This part keeps two ball bearings apart on a driven wheel axle. The bearings are 698 with rubber seals, 8 x 19 x 6 mm, and their facing sides are 6.5 mm apart. Their inner rings are 11.5 mm in outside diameter, and the seals begin there. Their outer rings sit in a housing that leaves the pair 0.1 mm of end float. The axle between them is ground to 8.004 mm, and the second bearing is pressed on after your part is in place.

When the wheel is fastened, its screw squeezes the inner rings and your part together with up to about 600 N. Everything turns as one at up to 60 rpm. The bearings' seals keep most dirt out, but damp may get in. We fit two per robot, 120 a year.

A plain turned ring does this: 6.5 mm long, 10.8 mm outside, 8.1 mm bore.

The length is the one size that matters, since it sets the bearings' spacing, and both ends must be square to the bore. It should be held to 6.5 ±0.03 mm: a ring 0.1 mm too long would take up all the end float and load the bearings endwise. The outside stays 0.35 mm inside the edge of the inner rings all round, so the ring can't rub on the seals, which stand still while it turns. The bore is about 0.1 mm larger than the journal. It slides on without scoring the ground surface, yet can't sit far off centre.

The end face has about 40 mm², so 600 N presses with 15 MPa, which is nothing for steel. I choose 303 stainless because it turns easily and doesn't rust against the bearings.

The part in build123d (millimetres):

```python
"""Bearing spacer."""

from build123d import *

AXLE_D = 8
BEARING_W = 6
INNER_BEARING_X, OUTER_BEARING_X = 42, 54.5  # each bearing's inboard side, from the robot's middle
INNER_SHOULDER = 10.8
SPACER_BORE, SPACER_L = AXLE_D + 0.1, OUTER_BEARING_X - INNER_BEARING_X - BEARING_W
UP = (Align.CENTER, Align.CENTER, Align.MIN)
outside = INNER_SHOULDER
bore = SPACER_BORE
length = SPACER_L

with BuildPart() as ring:
    Cylinder(outside / 2, length, align=UP)
    Hole(bore / 2)

result = ring.part
```
